This piece keeps a motor coil off the front end of a steel tooth and gives the wire a form to be wound on. With the motor's axis and the tooth's end face as datums, the tooth is 6.2 mm wide out to a yoke at 33.2 mm; two steel pegs, 1.5 mm across, stand 0.2 mm proud at 27 and 30.3 mm, slot films stand 1.5 mm proud on both sides of the tooth, and two 1.2 mm holes lie at 34.9 mm, 4.8 mm either side of centre. The coil, 36 turns of 0.85 mm wire, lies between 25.1 and 33 mm and builds up to 4.1 mm; the piece must stay within its tooth's 30 degrees, between 23.8 and 37.5 mm radius (35 mm from 2.5 mm up, where the resin narrows to enter the front bracket) and under 7 mm high, at 105 °C, cast in resin afterwards, and 720,000 are needed a year.

Wire under tension wants a rounded bend, and a live coil wants distance from the iron. A saddle as wide as the tooth, 2.2 mm thick with 0.7 mm corners, gives both.

Two supports, 6.4 mm high, keep the turns from sliding off: the coil's top is at 2.2 + 4.1 = 6.3 mm. The inner support is 11.6 mm wide and starts at 24.05 mm, clear of the bore. The outer one is 14 mm wide and stands on a 1.2 mm flange over the yoke.

Underneath, steps 1.7 mm high let the slot films run in beneath the supports, so there is no bare gap at the corner. Two shallow pockets clear the steel pegs. Two pins of 1.05 mm locate the piece in the tooth's holes until the coil holds it.

It is injection-moulded in PBT-GF30 of a V0 grade, which is stiff enough at 105 °C and, unlike the plain grade, flame-retardant, with 0.6 degrees of draft on the supports.

The model, in CadQuery:

```python
"""Insulator."""

import math
import cadquery as cq

MOULD_DRAFT = 0.6
TOOTH_W = 6.2
YOKE_X = 33.2
LOCK_D = 1.5
LOCK_H = 0.2
TOOTH_LOCKS = [(27, 0), (30.3, 0)]
PEG_X, PEG_Y, PEG_D, PEG_L, PEG_PLAY = 34.9, 4.8, 1.2, 1.5, 0.15
LINER_T = 0.2
LINER_ROOM = 1.7
END_PLATE, END_FLANGE_T, END_WALL_H = 2.2, 1.2, 6.4
END_INNER_X, END_INNER_W, END_OUTER_R, END_OUTER_W, END_FLANGE_R = 24.05, 11.6, 34.6, 14, 35.8
COIL_FROM, COIL_TO, COIL_CORNER = 25.1, YOKE_X - LINER_T, 0.9

PEGS = [(PEG_X, PEG_Y), (PEG_X, -PEG_Y)]


def insulator_body():
    # saddle that the coil bends over
    body = (
        cq.Workplane("YZ", origin=(END_INNER_X + 0.5, 0, 0))
        .center(0, END_PLATE / 2)
        .rect(TOOTH_W, END_PLATE)
        .extrude(COIL_TO - END_INNER_X)
        .edges("|X and >Z")
        .fillet(COIL_CORNER - LINER_T)
    )

    # inner coil support
    support = cq.Sketch().rect(COIL_FROM - END_INNER_X, END_INNER_W).vertices().fillet(0.3)
    body = body.union(
        cq.Workplane("XY")
        .placeSketch(support)
        .extrude(END_WALL_H, taper=MOULD_DRAFT)
        .translate(((END_INNER_X + COIL_FROM) / 2, 0, 0))
    )

    # outer support, flange on the yoke
    for x, r, wide, high in (
        (COIL_TO, END_OUTER_R, END_OUTER_W, END_WALL_H),
        (YOKE_X + 0.2, END_FLANGE_R, END_OUTER_W + 2, END_FLANGE_T),
    ):
        corner_x = math.sqrt(r**2 - (wide / 2) ** 2)
        body = body.union(
            cq.Workplane("XY")
            .moveTo(x, -wide / 2)
            .lineTo(corner_x, -wide / 2)
            .threePointArc((r, 0), (corner_x, wide / 2))
            .lineTo(x, wide / 2)
            .close()
            .extrude(high, taper=MOULD_DRAFT)
        )

    # locate it until the coil holds it
    r = (PEG_D - PEG_PLAY) / 2
    peg = (
        cq.Workplane("XZ")
        .polyline([(0, 0), (r, 0), (r, 0.3 - PEG_L), (r - 0.15, -PEG_L), (0, -PEG_L)])
        .close()
        .revolve(360, (0, 0), (0, 1))
    )
    for x, y in PEGS:
        body = body.union(peg.translate((x, y, 0)))
    return body


def insulator_room():
    """Under an insulator: over both slots, where the liners end, and over the pack's pegs."""
    slots = (
        cq.Workplane("XY")
        .pushPoints([(YOKE_X + 0.1 - 12 / 2, s * (TOOTH_W + 8) / 2) for s in (1, -1)])
        .rect(12, 8)
        .extrude(LINER_ROOM)
    )
    locks = cq.Workplane("XY").pushPoints(TOOTH_LOCKS).circle(LOCK_D / 2 + 0.2).extrude(2 * LOCK_H)
    return slots.union(locks)


result = insulator_body().cut(insulator_room())
```
